Design the earthed plate that carries the switch and fuses inside a steel box; 2,000 a year.

Take x from the box's middle and z from its underside. The mounting face stands 38.5 mm in front of the back sheet, which has 5.5 mm holes at x = ±101, z = 100 and 200.

Threads needed in the face:
- M4: x = ±69, z = 116.6 and 156
- M5: x = ±69, z = 226; x = 100, z = 108 and 170

A 16 mm wide earth lug at (−90, 136) must not turn when its wire is tightened. An M4 earth stud goes at (−80, 100).

An insulator on the back fills x = ±86, z = 79 to 189, 31 mm deep. A fork swings through the face's plane at x = 88 to 93, above z = 191. Cables come forward above z = 247; conduits enter below z = 70.

The handle pulls the switch frame forward with 98 N at z = 236 (110 N × 110 / 123.5). The frame's foot reaches down to z = 82.

The pan has to bridge the insulator, so it is a channel: a face, two sides and feet turned inward onto the back. The feet end at x = ±95, 9 mm clear of the insulator, and the face passes 6 mm in front of it. I use 1.5 mm galvanised sheet, turret-punched and folded. It needs no paint, so its earth joints are bare metal.

Threads are tapped in drawn collars, which give 3 mm of thread in 1.5 mm sheet. The face's collars point backward, so the bases lie flat. The frame's upper screw sees about 98 × (236 − 82) / (170 − 82) = 171 N.

The channel starts at z = 82, above the conduits. Only the middle 154 mm of the face continues to z = 234. It carries the top screws and ends 13 mm below the cables. A notch from z = 190 lets the fork through.

Four half-sheared pegs, 0.9 mm high, stand 0.2 mm from the lug's sides and stop it turning.

The model, in build123d:

```python
"""Pan."""

from build123d import *

SHEET = 1.5
PLATE = 2.5
BAR = 4
M4_CLEAR = 4.5
COLLAR = 1.5
DEPTH = 160
FLANGE = 17
BACK = DEPTH - SHEET
PAN_Y, PAN_W, PAN_LEGS, PAN_FACE = 120, 224, (82, 210), (154, 234)
PAN_SCREWS = [(x, z) for x in (-101, 101) for z in (100, 200)]
ROTOR_Z = 198
FRAME_X, FRAME_SCREWS = 85, [(100, 108), (100, 170)]
DISC_X = FRAME_X + PLATE + 1
EARTH_AT, PAN_EARTH, PEG_D, PEG_H = (-90, 136), (-80, 100), 4, 0.9
BLADE_TAIL = 26
JAW_L = 12
STRAP_HOLES = (0, 17, 33)
FUSE_L = 60.3
FERRULE = 15.9
LOAD_JAW = JAW_L / 2 - BLADE_TAIL
LINE_CLIP = LOAD_JAW - STRAP_HOLES[1]
LOAD_CLIP = LINE_CLIP - FUSE_L + FERRULE
EAR_X, LINE_EAR, COVER_EAR = 69, -42, 28
BASE_SCREWS = [(x, ROTOR_Z + y) for y in (LINE_EAR, LOAD_CLIP) for x in (-EAR_X, EAR_X)]
COVER_SCREWS = [(x, ROTOR_Z + COVER_EAR) for x in (-EAR_X, EAR_X)]
LUG = (16, 14, 26)
EARTH_PEGS = [(EARTH_AT[0] + hand * (LUG[0] + PEG_D + 0.4) / 2, EARTH_AT[1] + z) for hand in (-1, 1) for z in (-4.5, 4.5)]
SUBTRACT = Mode.SUBTRACT


class Outline(BaseSketchObject):
    """A polygon; a third number rounds that corner."""

    def __init__(self, *corners, mode=Mode.ADD):
        face = Polygon(*[c[:2] for c in corners], align=None, mode=Mode.PRIVATE).face()
        for x, y, radius in [c for c in corners if len(c) == 3]:
            face = face.fillet_2d(radius, [face.vertices().sort_by_distance((x, y, 0))[0]])
        super().__init__(face, mode=mode)


def bent(t, *path, r=None):
    """The section of a sheet bent along this middle line, with the inner radius r, or a corner's own."""
    points = [Vector(p[:2]) for p in path]
    ways = [(b - a).normalized() for a, b in zip(points, points[1:])]
    left, right = [], []
    for corner, point, before, after in zip(path, points, ways[:1] + ways, ways + ways[-1:]):
        mitre = (before + after).rotate(Axis.Z, 90) * t / 2 / (1 + before.dot(after))
        turn, inner = before.cross(after).Z, corner[2] if len(corner) == 3 else r or t
        for side, edge in ((1, left), (-1, right)):
            x, y, _ = point + mitre * side
            edge.append((x, y) if before == after else (x, y, inner if turn * side > 0 else inner + t))
    Outline(*right, *left[::-1])


def both_sides(*half):
    return [(-x, *rest) for x, *rest in half[::-1]] + list(half)


def span(x0, x1, y0, y1, mode=Mode.ADD):
    with Locations(((x0 + x1) / 2, (y0 + y1) / 2)):
        Rectangle(abs(x1 - x0), abs(y1 - y0), mode=mode)


def circles(d, *places, mode=SUBTRACT):
    with Locations(*places):
        Circle(d / 2, mode=mode)


def at_y(y):
    return Plane.XZ.offset(-y)  # faces the front


def at_z(z):
    return Plane.XY.offset(z)


def rounds(plane, d, length, *places, taper=0, mode=Mode.ADD):
    with BuildSketch(plane) as sketch:
        circles(d, *places or [(0, 0)], mode=Mode.ADD)
    extrude(sketch.sketch, length, taper=taper, mode=mode)


def holes(plane, d, depth, *places):
    rounds(plane, d, depth, *places, mode=SUBTRACT)


def block(plane, x0, x1, y0, y1, height, taper=0, mode=Mode.ADD):
    with BuildSketch(plane) as sketch:
        span(x0, x1, y0, y1)
    extrude(sketch.sketch, height, taper=taper, mode=mode)


def collars(plane, thread, way, *places):
    """Tapped collars, drawn from the sheet's far face."""
    rounds(plane, thread + SHEET, way * (SHEET + COLLAR), *places)
    holes(plane, thread, way * (SHEET + COLLAR), *places)


side, deep = (PAN_W - SHEET) / 2, BACK - PAN_Y
with BuildPart() as pan:
    with BuildSketch(at_z(PAN_LEGS[0])):
        bent(SHEET, *both_sides((side, SHEET / 2), (side, deep - SHEET / 2), (PAN_W / 2 - FLANGE, deep - SHEET / 2)))
    extrude(amount=PAN_LEGS[1] - PAN_LEGS[0])
    block(at_y(SHEET), -PAN_FACE[0] / 2, PAN_FACE[0] / 2, PAN_LEGS[0], PAN_FACE[1], SHEET)
    block(at_y(SHEET), PAN_FACE[0] / 2, DISC_X + 2 * BAR, ROTOR_Z - 8, PAN_FACE[1], SHEET, mode=SUBTRACT)  # room for the fork
    collars(at_y(deep), 5, 1, *PAN_SCREWS)
    collars(Plane.XZ, 5, -1, *FRAME_SCREWS, *COVER_SCREWS)
    collars(Plane.XZ, 4, -1, *BASE_SCREWS)
    holes(at_y(SHEET), M4_CLEAR, SHEET, EARTH_AT)
    holes(at_y(SHEET), 4, SHEET, PAN_EARTH)
    rounds(Plane.XZ, PEG_D, PEG_H, *EARTH_PEGS)  # half-sheared pegs keep the earth lug from turning
    holes(at_y(SHEET), PEG_D, PEG_H, *EARTH_PEGS)

result = pan.part
```
